When a robot arm's shoulder joint overruns, an 8 mm hardened pin runs along a curved groove toward its closed end. We want something in that end which takes the blow and can be replaced afterwards.

The groove has a mean radius of 52 mm, is 8.8 mm wide and 5.5 mm deep, and ends in a full round. The pin reaches to 0.5 mm above the floor. It should meet the buffer 40 mm before the end of the groove, measured along the mean radius.

The drive can lean on it with 167 N m, which is 3.2 kN at the pin, and that must not shorten the piece for good. A runaway brings an estimated 71 J; then it may be ruined, but the force should stay below about 11 kN. The other end of the groove, at the arm's rear limit, is a mirror image, but there the arm itself meets the shoulder 1 degree past the limit, 0.7 mm after the pin touches the buffer. Two per arm, 3,000 a year.

As a whole the buffer must stay elastic at 3.2 kN, though the round pin will dent its struck face a little, and then give way at a known force. A metal that yields does both; rubber in so short a space would squash under the normal load.

It is a curved bar of 5052-H32, 5 mm thick and 6.5 mm wide. At about 193 MPa its 32.5 mm² yields at 6.3 kN, twice the drive's push. The bar lies against the groove's outer wall, so it cannot buckle that way, and leaves about 2.3 mm free on the inside to spread into. It could shorten by 40 x (1 - 6.5/8.8) = 10 mm before it fills the width. I estimate 8 mm for the 71 J, still to be tested.

One end is rounded to bear in the end of the groove; the other is square to the pin. Laser cutting from sheet gives the outline directly, and the alloy's temper sets the force. Turned over, the same piece fits the other end.

At the rear limit the buffer needs more room than the arm leaves it. After 0.7 mm it has taken about 5 J, then arm and shoulder meet, and their castings take the other 66 J. So I am asking the designer of the shoulder cheek, which has the groove, to bring its rear end in by 9 degrees, or 8.2 mm at the pin, and the lead engineer to bring in the joint's rear limit by the same angle, both before the groove is cut. That leaves 0.7 + 8.2 = 8.9 mm for the 8 mm I estimate, and costs the arm 9 degrees of its swing to the rear. The buffer is the same piece either way.

CAD program (CadQuery, mm):

```python
"""J2 stop buffer."""

import math
import cadquery as cq

# the stop's groove
radius, d, play = 52, 8, 0.8
groove_width = d + play

# the buffer leans on the outer wall of the groove
length, width, t = 40, 6.5, 5
BUFFER_GLUE = 0.05

nose = groove_width / 2 - BUFFER_GLUE
back = radius + nose
front = back - width
corner = width - nose

# From the buffer's struck face to the centre of its nose, which fills the end of its groove.
buffer_sweep = math.degrees((length - groove_width / 2) / radius)


def turned(x, y, angle):
    """A point turned about the origin."""
    c, s = math.cos(math.radians(angle)), math.sin(math.radians(angle))
    return (x * c - y * s, x * s + y * c)


# A bar between two radii and two angles; a round nose stands on its end.
result = (
    cq.Workplane("XY")
    .moveTo(back, 0)
    .threePointArc(turned(back, 0, buffer_sweep / 2), turned(back, 0, buffer_sweep))
    .tangentArcPoint(turned(back - nose, nose, buffer_sweep), relative=False)
    .tangentArcPoint(turned(front, nose - corner, buffer_sweep), relative=False)
    .lineTo(*turned(front, 0, buffer_sweep))
    .threePointArc(turned(front, 0, buffer_sweep / 2), (front, 0))
    .close()
    .extrude(t)
)
```
